Needed: 5,000 racks a year that carry a piston's push of 161 N up to a pinion, through a slot in the cylinder wall. Heights are from the piston's axis. The rack slides on a flat at 9.5 mm, 8.8 mm wide and 49 mm long; the slot in its middle is 16.6 mm long and 7.7 mm wide at its ends. The plastic piston has a blind socket with its mouth at 7.7 mm in the middle and its floor at -6.3 mm. The floor is 3.4 mm wide across the stroke and rises at 30° to either side. Carried up its 0.5° taper to +10 mm, the socket measures 7.32 mm across and 3.12 mm along the stroke. Travel is 12.85 mm. The pinion's axis is at 22.8 mm and passes from 1.8 to 14.7 mm in front of the socket; it has 20 teeth of module 0.8, 20°, shifted 0.346. Behind the socket a second wheel reaches down to 13.7 mm, except for a central groove 5.8 mm wide with its floor at 16.3 mm.

Teeth, sliding foot and driving web are one piece, so the socket is the only joint between piston and teeth. Metal injection moulding forms this shape in 42CrMo4. It is then hardened to 45 HRC and ground on the sliding face.

The web is 7.4 by 3.2 mm, 0.08 mm tight in the socket, and stops on its floor. If the foot took no moment, the web would bend at the socket's mouth with 161 × 7.1 / 12.2 = 94 MPa.

The foot is 35 mm long. It still rests about 2.5 mm beyond the slot at either end of travel, and takes the teeth's spreading force of 59 N. At 3.8 mm high it passes 0.4 mm under the second wheel. A 0.5 mm deep hollow round the web's root lets the grinding wheel run out.

Eight teeth cover the travel. They are 5 mm wide, so they pass the 5.8 mm groove with 0.4 mm a side.

The part in build123d (millimetres):

```python
"""Rack."""

import math
from functools import cache
from build123d import *

DRAFT_OUT = 0.5
DRAFT_IN = 1
EDGE_BREAK = 0.3
AXIS_Z = 10.5
MODULE = 0.8
TEETH = 20
SHIFT = 0.346  # the pinion's profile shift, in modules
PRESSURE_ANGLE = 20
BACKLASH = 0.04  # in each mesh
THINNING = BACKLASH / 2  # off each tooth
PITCH_R = MODULE * TEETH / 2
DATUM_R = PITCH_R + SHIFT * MODULE
PITCH = math.pi * MODULE
SWING = 90
OVERCLOSE = 2  # degrees that the pinion turns on past the swing
STROKE = PITCH_R * math.radians(SWING)
OVERTRAVEL = PITCH_R * math.radians(OVERCLOSE)
PIVOT_Y = 8.25
PIVOT_Z = 33.3
SLIDEWAY_Z = 20
RACK_W = 5
RACK_TEETH = 8
RACK_L = 35  # the foot bridges the slot all through the stroke, and takes a third or more of the web's moment
RACK_FOOT_W = 8.4
RACK_FOOT_H = 3.8
RACK_RELIEF_L = 8  # round the web's root, where the grinding wheel runs out
RACK_RELIEF_H = 0.5
WEB_W = 7.4
WEB_T = 3.2
WEB_CORNER_R = 0.6
WEB_ROOT_R = 0.4
WEB_TIP_Z = 6.3  # below the piston's axis, where it stops on the socket's floor
WEB_TIP_W = 3.4
WEB_TIP_ANGLE = 30
PISTON_Y = (OVERTRAVEL - STROKE) / 2
STANDING = (Align.CENTER, Align.MIN)


def tan(degrees):
    return math.tan(math.radians(degrees))


def drafted(sketch, plane, length, angle):
    """The sketch, which lies on the plane, drawn out along its normal with the sides leaning in."""
    with BuildPart() as prism:
        extrude(sketch, amount=length, dir=plane.z_dir)
        draft([f for f in prism.faces() if abs(f.normal_at().dot(plane.z_dir)) < 0.01], plane, angle)
    return prism.part


def facing(x, y, z, way):
    return Plane((x, y, z), z_dir=way)


def web(undersize=0):
    """The rack's web, about the piston's axis: a tapered blade with a bevelled tip."""
    root = Plane((0, 0, SLIDEWAY_Z + RACK_RELIEF_H - AXIS_Z), x_dir=(1, 0, 0), z_dir=(0, 0, -1))
    with BuildSketch(root) as section:
        RectangleRounded(WEB_W - undersize, WEB_T - undersize, WEB_CORNER_R - undersize / 2)
    with BuildPart() as part:
        add(drafted(section.sketch, root, root.origin.Z + WEB_TIP_Z, DRAFT_OUT))
        for side in (1, -1):
            split(bisect_by=facing(side * WEB_TIP_W / 2, 0, -WEB_TIP_Z, (-side * tan(WEB_TIP_ANGLE), 0, 1)))
    return part.part


@cache
def rack_bar():
    """The foot with its teeth. Origin on the web's axis, in the sliding face."""
    pitch_z = PIVOT_Z - DATUM_R - SLIDEWAY_Z
    root_z, tip_z = pitch_z - 1.25 * MODULE, pitch_z + MODULE
    half = lambda z: PITCH / 4 - THINNING / 2 - (z - pitch_z) * tan(PRESSURE_ANGLE)
    last = -PIVOT_Y - PISTON_Y + 1.5 * PITCH
    teeth = [(last - k * PITCH + way * half(z), z) for k in range(RACK_TEETH) for way, z in ((1, root_z), (1, tip_z), (-1, tip_z), (-1, root_z))]
    with BuildSketch() as foot:
        RectangleRounded(RACK_FOOT_W, RACK_L, 1)
    with BuildPart() as rib:
        with BuildSketch(Plane.YZ) as side:
            Polygon((teeth[0][0] + tan(PRESSURE_ANGLE), root_z - 1), *teeth[1:-1], (teeth[-1][0] - tan(PRESSURE_ANGLE), root_z - 1), align=None)
            fillet(side.vertices().group_by(Axis.Y)[1], 0.3 * MODULE)
        extrude(amount=RACK_W / 2, both=True)
        draft(rib.faces().filter_by(Axis.X), Plane.XY.offset(pitch_z), DRAFT_IN)
    with BuildPart() as part:
        add([drafted(foot.sketch, Plane.XY, RACK_FOOT_H, DRAFT_IN), rib.part])
    return part.part


@cache
def make_rack():
    with BuildPart() as blade:
        add(Pos(0, 0, AXIS_Z - SLIDEWAY_Z) * web())
        chamfer(blade.faces().sort_by(Axis.Z)[0].edges().filter_by(Axis.X), EDGE_BREAK)
    with BuildPart() as part:
        add(rack_bar())
        with BuildSketch(Plane.YZ):  # the hollow round the web's root, and a lead-in at each end
            Trapezoid(RACK_RELIEF_L, RACK_RELIEF_H, 45, align=STANDING)
            with Locations((-RACK_L / 2, 0), (RACK_L / 2, 0)):
                RegularPolygon(EDGE_BREAK, 4)
        extrude(amount=RACK_FOOT_W, both=True, mode=Mode.SUBTRACT)
        add(blade.part)
        hollow = part.faces().filter_by(Axis.Z).sort_by_distance((0, 0, RACK_RELIEF_H))[0]
        fillet(hollow.inner_wires()[0].edges(), WEB_ROOT_R)
    return part.part


result = make_rack()
```
